At each lower corner of a wheeled machine base, this part carries a castor and the lower end of a swinging support leg's pivot. Measured from the castor's axis, two mild-steel rails, 50 mm wide, rest on it and meet at the corner with their outer faces 51 mm out; the castor's plate, 105 mm square and 5 mm thick, hangs below on M10 x 16 screws on an 80 mm square; on the outward diagonal stand the leg's 16 mm pivot bolt at 189 mm and its 12 mm lock pin at 139 mm, both shared with a lug 100 mm above. The bolt pulls outward with up to 12 kN and the castor pushes up with about 3 kN; 240 are needed a year.

The part has to spread a castor's push into two rails and hold a bolt well outside them. One flat plate does both: a 190 mm square under the rails, with a 110 mm wide tongue on the diagonal. I laser-cut it from 20 mm S235 and weld it to the rails. The square's edge lies 56 mm out, so a 5 mm ledge beyond the rails takes the weld.

Some castor screws come under the rails, where no nut can be reached, so their holes are tapped M10. The screws enter 11 mm, well short of the top.

The pivot hole is 16.5 mm, with its centre 45 mm from the tongue's tip. Its bearing pressure is 12,000 / (16 × 20) = 38 MPa. The lock pin's hole is 12.5 mm. Both pin holes are drilled after welding, in one line with the lug above, because the weld would pull them apart.

The part in CadQuery (millimetres):

```python
"""Corner plate. The lower hinge lug, which also carries a castor; the origin is on the castor's axis."""

import math
import cadquery as cq

DECK, PLATE = 1150, 20
CASTOR_AT = 519
CASTOR_HOLES = 80
CORNER_PLATE, LUG_W, LUG_END = 190, 110, 968
PIVOT_AT, PIVOT_HOLE, LOCK_BACK, LOCK_HOLE = 923, 16.5, 50, 12.5


def polar(radius, angle):
    return radius * math.cos(math.radians(angle)), radius * math.sin(math.radians(angle))


CASTOR_R = CASTOR_AT * math.sqrt(2)

middle = DECK / 2 - CORNER_PLATE / 2 - CASTOR_AT
lug = (
    cq.Workplane("XY")
    .box(LUG_END - CASTOR_R, LUG_W, PLATE, centered=(False, True, False))
    .rotate((0, 0, 0), (0, 0, 1), 45)
)
plate = (
    cq.Workplane("XY")
    .moveTo(middle, middle)
    .rect(CORNER_PLATE, CORNER_PLATE)
    .extrude(PLATE)
    .union(lug)
    .faces(">Z")
    .workplane(origin=(0, 0, PLATE))
    .pushPoints([polar(PIVOT_AT - CASTOR_R, 45)])
    .hole(PIVOT_HOLE)
    .pushPoints([polar(PIVOT_AT - LOCK_BACK - CASTOR_R, 45)])
    .hole(LOCK_HOLE)
    .rarray(CASTOR_HOLES, CASTOR_HOLES, 2, 2)
    .hole(10)  # M10
)

result = plate
```
